A regulator's setting spring presses on a thin metal diaphragm through this plate. It works in the vented bonnet, out of the gas. All heights are from the foil's upper face.

- Foil, 0.1 thick: flat out to 26 mm diameter. From there a convolution rises 0.7 mm, out to 40 mm. The flat must be backed fully, without a sharp edge, and the convolution left free.
- Spring: 24.6 outside, 16.6 inside, ground end, pressing with up to 711 N. The plate keeps it central.
- Bonnet: bore 34.4, ending in a shoulder at 3.4 that is open over 27 mm. The plate must rest on this shoulder when the foil is flat, and hold the foil there at 10 bar.
- The plate moves down 0.4 mm from the shoulder.
- Numbers: 1,500 a year, at 0 to 52 °C.

The foil decides the lower side. A foot 28 mm across has its edge rounded by 1 mm, so its flat ends at 26 mm, just where the convolution begins. Further out the underside is raised by 1.5 mm and clears the 0.7 mm wave by 0.8 mm.

Above the foot the plate widens to 34 mm. It slides in the bonnet's bore with 0.4 mm of play and overlaps the shoulder by 3.5 mm all round. Its top is at 3.4 mm, so it meets the shoulder exactly when the foil is flat. At 10 bar it passes about 855 mm² × 1.0 MPa = 855 N to the bonnet.

A spigot of 16 mm, 3 mm high and chamfered, centres the spring.

All features are round, so the plate is turned. No gas reaches it, which allows 303: it cuts freely and needs no plating.

The model, in OpenSCAD:

```openscad
// Diaphragm plate.

$fn = 96;

BODY_H = 41;
FOIL_T = 0.1;
PLATE_D = 34;
PLATE_TOP = 44.5;
PLATE_FOOT_D = 26;
PLATE_RELIEF = 1.5;
SPIGOT_D = 16;
SPIGOT_H = 3;
CLAMP_Z = BODY_H + FOIL_T;

FOOT_FILLET = 1;
SPIGOT_CHAMFER = 0.5;

top = PLATE_TOP - CLAMP_Z;
foot_r = (PLATE_FOOT_D + 2) / 2;  // backs the foil as far as its convolution

rotate_extrude()
    polygon(concat(
        [[0, 0]],
        [for (i = [0 : 24])
            let (a = -90 + i * 90 / 24)
            [foot_r - FOOT_FILLET + FOOT_FILLET * cos(a),
             FOOT_FILLET + FOOT_FILLET * sin(a)]],
        [
            [foot_r, PLATE_RELIEF],
            [PLATE_D / 2, PLATE_RELIEF],
            [PLATE_D / 2, top],
            [SPIGOT_D / 2, top],
            [SPIGOT_D / 2, top + SPIGOT_H - SPIGOT_CHAMFER],
            [SPIGOT_D / 2 - SPIGOT_CHAMFER, top + SPIGOT_H],
            [0, top + SPIGOT_H]
        ]
    ));
```
